This part holds the left front wheel's bearings and turns with the wheel when a rover steers.

- Datum: kingpin axis (z) where it crosses the wheel axis (x). The car's middle lies toward +x, forward is +y.
- Two bearings 5 × 11 × 4 on the wheel axis; their outer faces are at x ±5.
- Carrier: faces at z ±12.7 above and below. Two screws on the kingpin axis turn in it; their 2.9 mm tapping thread enters this part for 6 mm from z ±12.5.
- Tie rod: a pivot ball 7 high at x 14.5, y −26, centred at z 19.5, held by a 2.9 × 13 screw from above.
- The tie rod pulls level, with up to 50 N near full lock, where it stands nearly square to the steering lever.
- At full lock the steering lever comes to rest on a stop on the carrier, near z = 0.
- Five a year; damp, grit, 45 °C.

The wheel axis, the kingpin and a raised ball seat cross within 30 mm, which suits a sintered PA12 piece better than a milled one. The bearing seats are printed small and bored to 10.95, so they grip the outer rings. Between them the bore narrows to 9, leaving a shoulder for each bearing.

- The barrel is 15 across, 2 mm of wall round the bearings.
- The kingpin bosses are 8 across and end at z ±12.5, 0.2 clear of the carrier. The screws stop at 6.5 from the middle, 1 mm short of the bearings.
- The lever is 10 thick with straight flanks, so it lies flat on the stop.
- From it a 7 mm post rises to z = 16 under the ball. At its foot 50 N × 14.5 mm on 33.7 mm³ gives 22 MPa, roughly half of the 48 that the nylon bears at room temperature.
- The weakest place is the lever's root, 6.3 wide and 10 thick. There 50 N × 21 mm on 66.2 mm³ gives 16 MPa of bending, and the ball's height adds a twist of 50 N × 19.5 mm, or 10.5 MPa of shear. Together that counts as √(16² + 3 × 10.5²) = 24 MPa. At 45 °C the nylon bears about a quarter less than 48, or 36 MPa, which is one and a half times as much.
- A lever 7 thick would be too weak: its root would bear 36 MPa, with nothing left in hand at 45 °C.

CAD program (OpenSCAD, mm):

```openscad
// Knuckle left.

$fn = 96;

TYRE_D = 76;
AXLE_Z = TYRE_D / 2;
SIDES = [-1, 1];
PILOT = 2.3;
PRESS = 0.05;  // a bearing's seat in nylon is so much smaller
SMALL_BEARING = [5, 11, 4];
BEARING_W = SMALL_BEARING[2];
SMALL_SEAT = SMALL_BEARING[1] - PRESS;
LEAD_IN = 0.3;
HUB_L = 10;
KNUCKLE_HALF = 12.5;
STEER_ARM = [-14.5, -26];  // the ball, from the kingpin: its eye clears the tyre by 3
STEER_ARM_T = 10;
HORN_Z = 61;
BALL_H = 7;
TIE_Z = HORN_Z - BALL_H / 2;
eps = 0.01;

// The barrel for two wheel bearings.
module hub_barrel() {
    rotate([0, 90, 0])
        cylinder(d = SMALL_BEARING[1] + 4, h = HUB_L, center = true);
}

// A bore with a lead-in chamfer, down from z = 0.
module seat(d, depth, lead = LEAD_IN) {
    translate([0, 0, -depth])
        cylinder(d = d, h = depth + eps);
    translate([0, 0, -lead])
        cylinder(r1 = d / 2, r2 = d / 2 + lead + eps, h = lead + eps);
}

// The two bearing seats and the bore between them.
module hub_seats() {
    for (side = SIDES)
        rotate([0, side * 90, 0])
            translate([0, 0, HUB_L / 2])
                seat(SMALL_SEAT, BEARING_W);
    rotate([0, 90, 0])
        cylinder(d = SMALL_BEARING[1] - 2, h = HUB_L + 2 * eps, center = true);
}

STEER_ARM_OUTLINE = [
    [-4.5, -5],
    [3, -5],
    STEER_ARM + [3, -1.5],
    STEER_ARM + [-3, 1.5]
];

module knuckle_right() {
    top = TIE_Z - BALL_H / 2 - AXLE_Z;
    difference() {
        union() {
            hub_barrel();
            cylinder(d = 8, h = 2 * KNUCKLE_HALF, center = true);
            linear_extrude(STEER_ARM_T, center = true)
                polygon(STEER_ARM_OUTLINE);
            translate([STEER_ARM[0], STEER_ARM[1], -STEER_ARM_T / 2])
                cylinder(d = 7, h = top + STEER_ARM_T / 2);
        }
        hub_seats();
        cylinder(d = PILOT, h = 2 * (KNUCKLE_HALF + eps), center = true);
        translate([STEER_ARM[0], STEER_ARM[1], top - 8])
            cylinder(d = PILOT, h = 8 + eps);
    }
}

mirror([1, 0, 0])
    knuckle_right();
```
